- Closes the open end of a welding robot's shoulder barrel and keeps spatter, dust and hands off the motor inside.
- Datum: the barrel's flat end face and its axis. The face is a ring, 204 mm outside and 178 mm inside.
- Three M4 threads, 10 mm deep, lie in that face on a 191 mm circle, 120° apart.
- The motor stands 36 mm out of the face. Its case reaches 78 mm from the axis, up to 12 mm above the face. Its encoder plug reaches 82 mm from the axis, up to 33 mm above the face, midway between two of the threads. Leave at least 5 mm all round.
- It carries no working load, but gets knocked. Screw heads must not stand out, and must be reached from the end.
- Painted surroundings, up to 40 °C.
- 400 a year, with no money for dies.

This is a deep lid that has to survive knocks, in a number too small for a die. Sand-cast A356 needs only a pattern, and only the rim and screw seats are machined.

The cap is 202 mm across at the rim, 1 mm inside the barrel's edge all round, so a casting slightly off centre doesn't overhang. It is 50 mm high with a 4 mm wall. The inside is therefore 46 mm deep and clears the motor by 10 mm. Sides lean 2° to leave the sand, and the top edge is rounded 10 mm.

Each screw sits at the foot of a 9 mm wide flute that is open to the outside. Its head bears only 8 mm above the rim, so a 16 mm screw gets 8 mm of thread and nothing stands out. The wall follows each flute on the inside, which keeps the casting even in thickness. Those bosses reach in to about 86 mm from the axis, but the encoder plug lies between two of them, and the motor's case stays 8 mm clear.

CAD program (build123d, mm):

```python
"""Shoulder cap.

It is drawn in place on the robot: the barrel's axis runs along Y through x = 170, z = 465, and its end face lies at y = 80.
The cap rises from there toward +Y. The motor's encoder plug points to -X.
"""

import math
from typing import NamedTuple
from build123d import *

X, Y, Z = Vector(1, 0, 0), Vector(0, 1, 0), Vector(0, 0, 1)
ADD = Mode.ADD
CUT = Mode.SUBTRACT


class Holes(NamedTuple):
    """Like holes. Each starts at a point of `at`, where a screw's head bears, and runs `depth` against `out`."""
    at: list
    out: Vector
    d: float
    depth: float
    kind: str = "plain"  # plain or tapped, both through; blind tapped; reamed, for a dowel; drilled blind, for a spring pin
    sink: tuple = ()  # counterbore above the start: diameter, height

    def thread(self, d, depth, kind="blind"):
        """The holes of the piece under these."""
        return Holes([Vector(p) - self.out * self.depth for p in self.at], self.out, d, depth, kind)

    def placed(self, place):
        return self._replace(at=[point(place, p) for p in self.at], out=way(place, self.out))


def point(place, p):
    return (place * Pos(Vector(p))).position


def way(place, v):
    return point(place, v) - place.position


def spot(at, out=Z, x=None):
    """The place at a point, with its Z along out."""
    return Plane(Vector(at), x_dir=x or (Y if abs(out.X) > 0.99 else X - out * out.X), z_dir=out).location


def polar(r, angle, z=0):
    return Vector(r * math.cos(math.radians(angle)), r * math.sin(math.radians(angle)), z)


def ring(d, count, z=0, start=0):
    return [polar(d / 2, start + 360 * k / count, z) for k in range(count)]


PITCH = {3: 0.5, 4: 0.7, 5: 0.8, 6: 1.0, 8: 1.25, 10: 1.5, 12: 1.75, 14: 2.0, 16: 2.0}
TAP_DRILL = {3: 2.5, 4: 3.3, 5: 4.2, 6: 5.0, 8: 6.8, 10: 8.5, 12: 10.2, 14: 12.0}
CLEAR = {3: 3.4, 4: 4.5, 5: 5.5, 6: 6.6, 8: 9, 10: 11, 12: 13.5, 14: 15.5}
DRAFT = math.tan(math.radians(1.5))
DRILL_POINT, JOBBER_POINT = (math.tan(math.radians(90 - angle / 2)) for angle in (140, 118))
COVER_ANGLE = 2
STOCK = 3  # on the machined faces of castings
PRINT = 25  # a room runs so far out through its opening
SHOULDER_OUT, SHOULDER_UP = 170, 465
BARREL_R = 102
BARREL_END = 80
CAP_H = 50
COVER_WALL, COVER_SEAT, COVER_EDGE, FLUTE = 4, 8, 7, 9


class Cover(NamedTuple):
    """The outline lies across axis at height rim; the cover rises from there by height, which may be negative."""
    outline: list
    axis: Vector
    rim: float
    height: float
    screws: list
    edge: float = COVER_EDGE
    side: int = 0  # a half cover lies on this side of Y

    @property
    def out(self):
        return self.axis * math.copysign(1, self.height)

    @property
    def holes(self):
        seats = [across(self.axis, self.rim).from_local_coords(p) + self.out * COVER_SEAT for p in self.screws]
        return Holes(seats, self.out, CLEAR[4], COVER_SEAT, sink=(8, 1))


def across(axis, height):
    """The sketch plane across X (u, v = y, z), Y (x, z) or Z (x, y)."""
    return Plane.YZ.offset(height) if axis == X else Plane.XZ.offset(-height) if axis == Y else Plane.XY.offset(height)


SHOULDER_CAP = Cover([(SHOULDER_OUT, SHOULDER_UP, BARREL_R - 1)], Y, BARREL_END, CAP_H,
                     [(SHOULDER_OUT + p.X, SHOULDER_UP + p.Y) for p in ring(191, 3)], 10)


def spans(outline, inset=0):
    """For each circle of an outline: where its arc starts, its middle, and where it ends."""
    normals = []
    for (u, v, r), (p, q, s) in zip(outline, outline[1:] + outline[:1]):
        normals.append(math.degrees(math.atan2(q - v, p - u) - math.acos(round((r - s) / math.hypot(p - u, q - v), 12))))
    arcs = []
    for (u, v, r), a, b in zip(outline, normals[-1:] + normals[:-1], normals):
        swing = (b - a) % 360 if r > 0 else -((a - b) % 360)
        arcs.append([Vector(u, v) + polar(r - inset, a + swing * share) for share in (0, 0.5, 1)])
    return arcs


def section(outline, axis, height, inset=0):
    with BuildSketch() as sketch:
        if len(outline) == 1:
            with Locations(outline[0][:2]):
                Circle(outline[0][2] - inset)
        else:
            arcs = spans(outline, inset)
            with BuildLine():
                for arc, following in zip(arcs, arcs[1:] + arcs[:1]):
                    ThreePointArc(*arc)
                    if arc[2] != following[0]:
                        Line(arc[2], following[0])
            make_face()
    return across(axis, height).location * sketch.face()


def polygon(points):
    with BuildSketch() as sketch:
        Polygon(*points, align=None)
    return sketch.face()


def prism(points, axis, start, end, mode=ADD, at=Location()):
    """Extrudes a polygon along an axis."""
    return extrude(at * across(axis, start).location * polygon(points), end - start, dir=way(at, axis), mode=mode)


def block(x0, x1, y0, y1, z0, z1, mode=ADD, at=Location()):
    return prism([(x0, y0), (x1, y0), (x1, y1), (x0, y1)], Z, z0, z1, mode, at)


def taper(outline, axis, levels, mode=ADD, ruled=True):
    """Lofts an outline through levels (height, inset)."""
    return loft([section(outline, axis, *level) for level in levels], ruled=ruled, mode=mode)


def turn(profile, at=Location(), mode=ADD):
    """Revolves a closed profile of (radius, height) about the Z of a place."""
    return revolve(at * Plane.XZ.location * polygon(profile), Axis(at.position, way(at, Z)), mode=mode)


def drilled_depth(h):
    """How far the drill's full diameter goes."""
    return h.depth + (3 * PITCH[h.d] if h.kind == "blind" else 1.5 if h.kind == "reamed" else 0)


def drill(*patterns):
    tools = []
    for h in patterns:
        profile = [(h.sink[0] / 2, h.sink[1]), (h.sink[0] / 2, 0)] if h.sink else []
        profile += [(h.d / 2, 0), (h.d / 2, -h.depth)]
        tip = -h.depth - (h.kind == "drilled") * h.d / 2 * JOBBER_POINT
        if h.kind in ("blind", "reamed"):
            core = (TAP_DRILL[h.d] if h.kind == "blind" else h.d - 0.2) / 2
            profile += [(core, -h.depth), (core, -drilled_depth(h))]
            tip = -drilled_depth(h) - core * DRILL_POINT
        tool = turn([(0, profile[0][1]), *profile, (0, tip)], mode=Mode.PRIVATE)
        tools += [spot(p, h.out) * tool for p in h.at]
    if tools:
        add(tools, mode=CUT)


COVER_DRAFT = math.tan(math.radians(COVER_ANGLE))


def dome(c, wall, stock):
    height, up = abs(c.height) - wall, math.copysign(1, c.height)
    with BuildPart() as shape:
        taper(c.outline, c.axis, [(c.rim - up * stock, wall - COVER_DRAFT * stock), (c.rim + up * height, wall + COVER_DRAFT * height)])
        fillet(shape.faces().sort_by(Axis((0, 0, 0), c.out))[-1].edges(), c.edge - wall)
    return shape.part


def cut_flutes(c, start, wall):
    """A flute runs from each screw out through the nearest side."""
    edge = section(c.outline, Z, 0).outer_wire()
    for screw in map(Vector, c.screws):
        mouth = screw + (edge.closest_points(screw)[0] - screw).normalized() * 12
        taper([(screw.X, screw.Y, FLUTE / 2 + wall), (mouth.X, mouth.Y, FLUTE / 2 + wall)], c.axis,
              [(c.rim + math.copysign(1, c.height) * start, 0), (c.rim + c.height, -DRAFT * abs(c.height))], CUT)


def cover_body(c, stock=0):
    with BuildPart() as body:
        add(dome(c, 0, stock))
        cut_flutes(c, COVER_SEAT + 1, 0)
    return body.part


def cover_room(c, stock=0):
    up, inset = math.copysign(1, c.height), COVER_WALL - COVER_DRAFT * stock
    with BuildPart() as room:
        add(dome(c, COVER_WALL, stock))
        cut_flutes(c, -STOCK, COVER_WALL - 0.5)
        taper(c.outline, c.axis, [(c.rim - up * stock, inset), (c.rim - up * PRINT, inset + 0.8)])
    return room.part


def cover(c, *holes):
    with BuildPart() as piece:
        add(cover_body(c))
        add(cover_room(c), mode=CUT)
        if c.side:
            block(c.rim + c.height, c.rim, *sorted((0, -c.side * 100)), 0, 400, CUT)
        drill(c.holes, *holes)
    return piece.part


result = cover(SHOULDER_CAP)
```
